- Covers a 3 inch loudspeaker in the sloping plastic roof of an indoor robot, lets the sound out and keeps fingers off the cone.
- Datum: the speaker's axis on the roof's outer face, which falls 6.5° towards -y. The sound opening is 72 mm across.
- The speaker hangs under the roof on four M3 screws at (±30, ±30), driven from outside; their heads are 5.5 mm across and 3 mm high.
- A foam ring, 102 to 112 mm across, seals on the roof and must be squeezed to 1 mm, no further.
- Room: 116 mm across, 15 mm high.
- Mopping water may drip on it.
- Yearly need: 200.

A perforated cap with inside posts would need a mould with many pins. At 200 a year it is printed in PA12 powder, which needs neither tool nor draft.

The cap is 112 mm across, to cover the foam ring, with a 3 mm rim and a 2.5 mm face. Holes of 3.5 mm at 7 mm pitch open about 23% of the meshed area and are too small for a finger.

Four 10 mm posts surround the speaker's screws. They reach 1 mm below the rim and stand on the roof, so tightening the screws squeezes the foam under the rim to exactly 1 mm and doesn't bend the face. The rim presses on the outer 3 mm of the foam's 5 mm width, which is enough to seal; the inner 2 mm stays loose. The screw heads sink flush.

The drain is a half-round notch at the rim's lowest point, 4 mm wide and open at the rim's lower edge. A 4 mm hole that starts 2.5 mm above the roof would fail: over the 17 mm from the sound opening to the rim the roof falls only 1.9 mm, so water would run into the opening while it is still 0.6 mm below the hole. The foam would dam the notch, so the foam ring's designer is asked for a 4 mm gap under it. Water that drips through the holes above the cone, or uphill of it, still reaches the speaker, which must be weatherproof. A raised ring, 24 mm across, marks the centre.

The part in FreeCAD (millimetres):

```python
"""Speaker grille. z = 0 is the rim's lower edge; the posts' lower ends lie at z = -1 and the roof's outer face at z = 10."""

from math import hypot, pi, sin
import FreeCAD as App
import Part
from FreeCAD import Vector

GRILLE_D = 112
GRILLE_H = 10
GASKET_T = 1
SPEAKER_PITCH = 60
CORNERS = [(-1, -1), (1, -1), (1, 1), (-1, 1)]


def four(x, y):
    return [(sx * x, sy * y) for sx, sy in CORNERS]


def discs(d, low, high, at=((0, 0),)):
    return [Part.makeCylinder(d / 2, high - low, Vector(x, y, low)) for x, y in at]


SPEAKER_SPOTS = four(SPEAKER_PITCH / 2, SPEAKER_PITCH / 2)

pitch = 7
mesh = [(pitch * (i + j % 2 / 2), pitch * j * sin(pi / 3)) for i in range(-8, 8) for j in range(-9, 10)]
mesh = [p for p in mesh if 16 < hypot(*p) < GRILLE_D / 2 - 6 and all(hypot(p[0] - x, p[1] - y) > 7.5 for x, y in SPEAKER_SPOTS)]

grille = Part.makeCylinder(GRILLE_D / 2, GRILLE_H)
grille = grille.makeChamfer(1, [e for e in grille.Edges if e.CenterOfMass.z > GRILLE_H - 0.01])
grille = grille.cut(discs(GRILLE_D - 6, 0, GRILLE_H - 2.5))
grille = grille.fuse(discs(10, -GASKET_T, GRILLE_H, SPEAKER_SPOTS)).removeSplitter()
collar = Part.makeCylinder(24 / 2, 2, Vector(0, 0, GRILLE_H))
collar = collar.cut(Part.makeCylinder(12 / 2, 2, Vector(0, 0, GRILLE_H)))
grille = grille.fuse(collar).removeSplitter()
grille = grille.cut(discs(3.5, -GASKET_T, GRILLE_H, mesh + SPEAKER_SPOTS))
grille = grille.cut(discs(6.5, GRILLE_H - 3, GRILLE_H, SPEAKER_SPOTS))
notch = Part.makeCylinder(4 / 2, 4 + 1, Vector(0, -GRILLE_D / 2 - 1, 0), Vector(0, 1, 0))
grille = grille.cut(notch)  # drain notch; the foam needs a gap under it

result = grille.removeSplitter()
Part.show(result)
```
